Between a robot's shoulders and head we need a collar that turns with the neck and carries the stop switch. 1,000 a year.

Datum: the neck's axis at the top face of its turning hub, x to the back.
- Hub: a spigot 35 mm across rises 14 mm from it. M3 threads at (±21, 0).
- Head fork: it stands on the spigot, 26 mm wide in x and 56 mm in y.
- Shoulder cap, fixed: its top is a flat ring at z = 6, from 52 to 68 mm off the axis. Inside the ring is a dish; outside, past an edge rounded to 4 mm, the cap falls away steeply. Gaps to it must stay under 5 mm.
- Head: its opening passes 80 mm from the axis at each side, and needs over 12 mm of clearance.
- Switch: M12 body, 22 mm deep, facing back at z = 24, seated 74 mm behind the axis. Its lead goes to the neck's centre.
- Four M4 screws sit below at (±20, ±35). A key must reach them with the collar on. The neck turns 60° each way.

The switch may be pushed with 50 N.

This is a visible shell with little load, so I mould it in ABS with 2 mm walls. Its outside is a low drum of 67 mm radius at the foot, with a rounded top edge. That leaves 13 mm to the head's opening at the sides, and its lower edge runs 1 mm above the shoulder cap. Only the switch's block, at the back, overhangs the cap's rounded edge; the gap there grows to 4.1 mm, still under 5.

The middle is a round well, 64 mm across at its floor. The fork's corners lie 31 mm from the axis, so it fits inside. The floor rests on the hub, centred by a 35.2 mm hole and held by two M3 screws.

A block at the back carries the switch in a 12.2 mm hole. A 9 mm hole in the well's wall, in line with it, lets the lead through; one side pin in the mould forms both.

Two 4.5 mm holes in the top, 40.3 mm from the axis, give access to the M4 screws. The screws lie on the same radius, so turning the neck 30° one way and then the other brings the holes over all four.

CAD program (CadQuery, mm):

```python
"""Neck collar."""

import math
import cadquery as cq

DRAFT = 1
LIGHT_WALL = 2
CLEAR = {2.5: 2.9, 2.9: 3.3, 3: 3.4, 4: 4.5}
NECK_SEAM = 604
NECK_TOP = 598
NECK_LEGS = [(x, y) for x in (-20, 20) for y in (-35, 35)]
NECK_SPIGOT_D = 35
COLLAR_SCREWS = [(-21, 0), (21, 0)]
COLLAR_R, COLLAR_TOP = 67, 640
TAB_W = 26
TAB_Z = 622
NAPE_X = 74


def tan(degrees):
    return math.tan(math.radians(degrees))


def holes(points, d):
    """Holes through all."""
    return (
        cq.Workplane("XY", origin=(0, 0, NECK_TOP))
        .pushPoints(points)
        .circle(d / 2)
        .extrude(COLLAR_TOP - NECK_TOP)
    )


def tapered(width, height, radius, z0, z1, draft=DRAFT):
    """A rounded block that narrows from z0 to z1."""
    shrink = abs(z1 - z0) * tan(draft)
    start = cq.Sketch().rect(width, height).vertices().fillet(radius)
    end = (
        cq.Sketch()
        .rect(width - 2 * shrink, height - 2 * shrink)
        .vertices()
        .fillet(radius - shrink)
    )
    return (
        cq.Workplane("XY", origin=(0, 0, z0))
        .placeSketch(start, end.moved(cq.Location((0, 0, z1 - z0))))
        .loft(ruled=True)
    )


COLLAR_Z = NECK_SEAM + 1


def collar_well(out, top=COLLAR_TOP + 5):
    floor = NECK_TOP + LIGHT_WALL - out
    r, length = 32 + out, top - floor
    return cq.Workplane(
        obj=cq.Solid.makeCone(r, r + length * tan(4), length, cq.Vector(0, 0, floor))
    )


def collar_body(inset, below=0):
    """The collar's skin with the block at the nape, less the well in which the neck's fork stands."""
    z0, height = COLLAR_Z - below, COLLAR_TOP - inset - COLLAR_Z + below
    r = COLLAR_R - inset
    skin = cq.Workplane(
        obj=cq.Solid.makeCone(r, r - height * tan(DRAFT), height, cq.Vector(0, 0, z0))
    )
    block = tapered(
        28 - 2 * inset, TAB_W - 3 - 2 * inset, 4 - inset, z0, COLLAR_TOP - 3 - inset, DRAFT / 2
    )
    return (
        skin.edges(">Z")
        .fillet(7 - inset)
        .union(block.translate((NAPE_X - 14, 0, 0)))
        .cut(collar_well(inset))
    )


SWITCH_HOLE = 12.2
STOP_LEAD_D = 9


def make_neck_collar():
    """Drawn in the robot's axes: the brief's datum, the hub's top face, is at z = 598.

    A driver reaches the four M4 screws below through the two holes in its top; head, neck and cap then lift off as one."""
    driver_y = math.hypot(*NECK_LEGS[0])
    switch = (
        cq.Workplane("YZ", origin=(NAPE_X + 1, 0, TAB_Z)).circle(SWITCH_HOLE / 2).extrude(-6)
    )
    stop_lead = cq.Workplane("YZ", origin=(40, 0, TAB_Z)).circle(STOP_LEAD_D / 2).extrude(-10)
    return (
        collar_body(0)
        .union(collar_well(LIGHT_WALL, COLLAR_Z + 1))
        .cut(collar_well(0))
        .cut(collar_body(LIGHT_WALL, 1))
        .cut(holes([(0, 0)], NECK_SPIGOT_D + 0.2))
        .cut(holes(COLLAR_SCREWS, CLEAR[3]))
        .cut(holes([(0, driver_y), (0, -driver_y)], 4.5))
        .cut(switch)
        .cut(stop_lead)
    )


result = make_neck_collar()
```
